Design the strut of a toggle clamp. It carries 3.5 kN of compression between two centres 71.5 mm apart.

Origin at the first centre, x toward the second. The first is a rivet, 6.9 mm in shank, inside a handle 9.88 mm wide. The second is a swivelling foot that slides in a tube of 13.88 mm bore. The strut enters the tube through a lengthwise slot 5.38 mm wide, which must keep the foot in. A screw with a dished end, radius 7.5, pushes on the foot from behind.

Two stops belong to this part. Locked, it lands on a steel lever at (40, -23.5), whose surface slopes 20 degrees toward negative y as x grows; the load is 140 N. Opening ends after 46 degrees on the handle's floor, which passes 14.7 mm from the rivet's centre on the same side and, with the strut locked, slopes 8 degrees toward negative y as x grows. To release the clamp, the lever turns 32 degrees about (31.9, -11.9) and must prise the strut 14 degrees open.

It works dry at times, among grit. 12,000 a year.

Strut, ball and two stops in one small, highly loaded piece suit a drop forging. C45, hardened to about 42 HRC, stands up to the sliding foot and the screw's dish. It is blackened.

The web is 4 mm thick, to run freely in the slot. Beside the foot it has about 40 mm², so 3.5 kN gives some 90 MPa. The foot is a 13.4 mm ball with flats 9.2 mm apart: it swivels in the tube and cannot pass the slot. The eye is a 17 mm ball with the same flats. It nearly fills the handle, so no spacers are needed, and its 7.1 mm hole leaves the joint free.

A hump on the lower edge reaches out to the lever and sets the locked angle. Its long edge is for the release: the lifting lever rolls outward along it. A toe beyond the eye meets the handle's floor at 46 degrees. The parting lies in the middle plane, and edges are rounded to 1.5 mm for the dies.

CAD program (CadQuery, mm):

```python
"""Toggle link, as it lies in the locked clamp.

The origin is the clamp's main pivot. The brief's origin is C, and its x runs from C to P, 30.7 degrees up from x here.
"""

import math

import cadquery as cq

C = cq.Vector(36.5, -18, 0)
P = cq.Vector(98, 18.5, 0)  # the link's foot in the end of the screw; locked, C lies 1.8 past the line from the handle's pivot on the jaw to P
LINK = 4
PIVOT = 7
PLAY = 0.1
LINK_SIDE = [(32.5, -11.3, 20), (17.5, -22.5, 3), (19.5, -28.1, 3), (39.5, -23.5, 20),  # the toe that ends the opening
             (72, -4.5, 4), (80, -18.5, 4), (112, -10.5, 2.5), (91, -4, 6), (92, 7.5, 6),  # the hump: it lands on the lever, which then rolls along it from near the lever's own pivot outward
             (101, 15.7, 2), (97, 23.3, 2)]
LINK_ROUND = 1.5
BOSS, EYE_BOSS_D, FOOT_D = 9.2, 17, 13.4  # two balls with flats: the eye fills the moving handle; the foot runs in the barrel, behind its lips


def outline(corners):
    """A closed wire through corners (x, y, radius)."""
    points = [cq.Vector(x, y, 0) for x, y, _ in corners]
    wire = cq.Workplane("XY")
    for i, (_, _, r) in enumerate(corners):
        p = points[i]
        u = (points[i - 1] - p).normalized()
        v = (points[(i + 1) % len(points)] - p).normalized()
        half = u.getAngle(v) / 2
        reach = r / math.tan(half)
        start, end = p + u * reach, p + v * reach
        middle = p + (u + v).normalized() * (r / math.sin(half) - r)
        wire = wire.lineTo(start.x, start.y) if i else wire.moveTo(start.x, start.y)
        wire = wire.threePointArc((middle.x, middle.y), (end.x, end.y))
    return wire.close()


def slab(corners, thickness):
    """A side outline, as thick to each side of the middle plane."""
    return outline(corners).extrude(thickness / 2, both=True)


def boss(d):
    """A ball with two flats."""
    return (
        cq.Workplane("XY")
        .sphere(d / 2)
        .intersect(cq.Workplane("XY").box(d + 1, d + 1, BOSS))
        .faces("|Z").edges()
        .fillet(LINK_ROUND)
    )


def is_joint(edge):
    """Whether an edge is where a ball meets the flanks or the rim of the link."""
    box = edge.BoundingBox()
    if max(-box.zmin, box.zmax) > LINK / 2 + 0.1:
        return False
    middle = edge.positionAt(0.5)
    return any(abs((middle - centre).Length - d / 2) < 0.005 for centre, d in ((C, EYE_BOSS_D), (P, FOOT_D)))


def toggle_link_forging():
    return (
        slab(LINK_SIDE, LINK)
        .faces("|Z").edges()
        .fillet(LINK_ROUND)
        .union(boss(EYE_BOSS_D).translate(C))
        .union(boss(FOOT_D).translate(P))
        .edges().filter(is_joint)
        .fillet(LINK_ROUND)
    )


pivot_hole = cq.Workplane("XY", origin=C.toTuple()).circle((PIVOT + PLAY) / 2).extrude(BOSS, both=True)

result = toggle_link_forging().cut(pivot_hole)
```
